Design the front half of a tilting camera head for a small drone, 60,000 a year. From the middle of the tilt axis (x along it, y up, z forward), it meets a rear half at z = 0, which holds the tilt servo and sends two 1.4 x 5 mm thread-forming screws forward at (-1, ±6.8), as far as z = 3.8. The servo, 8.2 mm high about the axis, stands forward into this half to z = 4.1, from x = -7.7 to 6.8. The head turns 90 degrees, from level to straight down, on two 5.6 mm journals along x, between faces at x = ±11.1. The floor is 18.3 mm below the axis. A camera module 8.5 mm square, with a 120 degree lens in an 8 mm barrel, sits at x = 3.6: its back is at z = 4.3, its shoulder at 7.8, its barrel's end at 8.8. A black film 17.4 x 13.8 x 0.5 mm covers the face round the lens. Loads are light, apart from knocks on landing.

The head is parted through the tilt axis, so each half holds half a journal bore and the mould needs no slide. ABS suits this lightly loaded shell; walls are 1.2 mm.

The shell is 21 mm wide and narrows from a 20.6 mm high barrel to a snout 17.3 high that ends at z = 9.5. Its rounded corners therefore swing about 12 mm from the axis and clear the floor by 6.

Half collars round the 5.8 mm bore reach to within 0.2 mm of the faces beside the head, and so limit its end play without rubbing over the whole side.

A low frame with an 8.6 mm opening finds the module, whose shoulder is glued behind the front wall. The window is 9 mm across at the face. A recess 0.5 deep brings the film flush. The two screw bosses run into the upper and lower walls, which stiffens them and leaves the middle free for the servo and the camera.

The part in CadQuery (millimetres):

```python
"""Camera front."""

import math
import cadquery as cq

WALL = 1.2
THIN = 1.0
CORE_DRAFT = 0.6
RUNNING_PLAY = 0.2
SMALL_PILOT = 1.1
SMALL_BOSS = 3.2
SMALL_DEPTH = 4.7
HEAD_WIDE, HEAD_R, SNOUT_HIGH, SNOUT_LONG, SNOUT_SEAM = 21, 10.3, 17.3, 9.5, (1.6, 0.2)
BEZEL_SIZE = (17.4, 13.8)
BEZEL_R = 2.2
BEZEL_THICK = 0.5
LENS_X = 3.6
LENS_WINDOW = 9
HEAD_SCREW_Y = 6.8
SENSOR_SIZE = 8.5
SENSOR_AT = 4.3
JOURNAL_D = 5.6
DRUM_IN = 11.1


def slope(degrees):
    return math.tan(math.radians(degrees))


def oblong(wide, long, r, z, inset=0, x=0, y=0):
    """A rounded rectangle about (x, y) at height z, moved inward by inset."""
    r = r - inset
    a, b = wide / 2 - inset - r, long / 2 - inset - r
    m = r * math.sqrt(0.5)
    return (
        cq.Workplane("XY", origin=(x, y, z))
        .moveTo(a, -b - r)
        .threePointArc((a + m, -b - m), (a + r, -b))
        .lineTo(a + r, b)
        .threePointArc((a + m, b + m), (a, b + r))
        .lineTo(-a, b + r)
        .threePointArc((-a - m, b + m), (-a - r, b))
        .lineTo(-a - r, -b)
        .threePointArc((-a - m, -b - m), (-a, -b - r))
        .close()
        .val()
    )


def taper(wide, long, r, z0, z1, angle=CORE_DRAFT, inset=0, x=0, y=0):
    """A drafted prism that narrows from z0 up to z1; the plan holds at z0."""
    top_inset = inset + (z1 - z0) * slope(angle)
    wires = [oblong(wide, long, r, z0, inset, x, y), oblong(wide, long, r, z1, top_inset, x, y)]
    return cq.Workplane(obj=cq.Solid.makeLoft(wires, True))


def pilot(x, y, floor, d):
    """The cored hole of a thread-forming screw or pin, with its lead-in."""
    r, lead = d / 2, 0.3
    return (
        cq.Workplane("XZ")
        .polyline([(0, -0.1), (r + lead + 0.1, -0.1), (r, lead), (r - floor * slope(0.55), floor), (0, floor)])
        .close()
        .revolve(360, (0, 0), (0, 1))
        .translate((x, y, 0))
    )


def head_skin(inset):
    """The front half of the camera head: a barrel about the tilt axis, with a snout in front whose lip stands on a seam."""
    rim = SNOUT_LONG - max(SNOUT_SEAM[0], BEZEL_THICK + inset)
    levels = [(0, 2 * HEAD_R), (0.2, 20.1), (0.4, 19.2), (0.6, 18.3), (0.8, 17.7), (1, SNOUT_HIGH)]
    body = cq.Workplane(obj=cq.Solid.makeLoft([
        oblong(HEAD_WIDE - 2 * z * rim * slope(1), high, 3.2, z * rim, inset if z else inset - 0.001)
        for z, high in levels
    ]))
    if inset:
        return body
    lip = (
        taper(HEAD_WIDE - 2 * rim * slope(1), SNOUT_HIGH, 3.2, rim, SNOUT_LONG, 3, SNOUT_SEAM[1])
        .faces(">Z").edges().fillet(1)
    )
    return body.union(lip)


def journal_bore():
    return cq.Workplane("YZ").circle((JOURNAL_D + RUNNING_PLAY) / 2).extrude(HEAD_WIDE / 2 + 1, both=True)


def thrust_collars():
    """Half rings that leave the head little end play between the faces beside it."""
    r = JOURNAL_D / 2 + THIN
    return (
        cq.Workplane("XY")
        .polyline([(0.1 - DRUM_IN, 0), (0.2 - DRUM_IN, r), (DRUM_IN - 0.2, r), (DRUM_IN - 0.1, 0)])
        .close()
        .revolve(180, (0, 0), (1, 0))
    )


def head_screws():
    return [(-1, side * HEAD_SCREW_Y) for side in (1, -1)]


def head_boss(x, y, tip, root, d):
    """A boss that runs into the head's wall."""
    return taper(d, d + 6, d / 2 - 0.05, tip, root, -CORE_DRAFT, x=x, y=y + math.copysign(3, y))


seat = SNOUT_LONG - BEZEL_THICK
shell = head_skin(0).union(thrust_collars()).cut(head_skin(WALL)).cut(journal_bore())

# A low frame finds the camera module, and two bosses take the screws
frame = (
    cq.Workplane("XY", origin=(LENS_X, 0, seat - 0.5))
    .rect(SENSOR_SIZE + 2.1, SENSOR_SIZE + 2.1)
    .extrude(-(WALL + 1.2 - 0.5), taper=CORE_DRAFT)
)
sensor = (
    cq.Workplane("XY", origin=(LENS_X, 0, SENSOR_AT))
    .rect(SENSOR_SIZE + 0.1, SENSOR_SIZE + 0.1)
    .extrude(seat - WALL - SENSOR_AT)
)
shell = shell.union(frame).cut(sensor)
for x, y in head_screws():
    shell = shell.union(head_boss(x, y, -1, seat, SMALL_BOSS).intersect(head_skin(THIN / 2)))
    shell = shell.cut(pilot(x, y, SMALL_DEPTH, SMALL_PILOT))

bezel = (
    cq.Workplane("XY", origin=(0, 0, seat))
    .rect(BEZEL_SIZE[0] + 0.2, BEZEL_SIZE[1] + 0.2)
    .extrude(BEZEL_THICK + 1)
    .edges("|Z").fillet(BEZEL_R + 0.1)
)
window = (
    cq.Workplane("XY", origin=(LENS_X, 0, SNOUT_LONG))
    .circle(LENS_WINDOW / 2)
    .extrude(-(BEZEL_THICK + WALL + 0.1), taper=3)
)

result = shell.cut(bezel).cut(window)
```
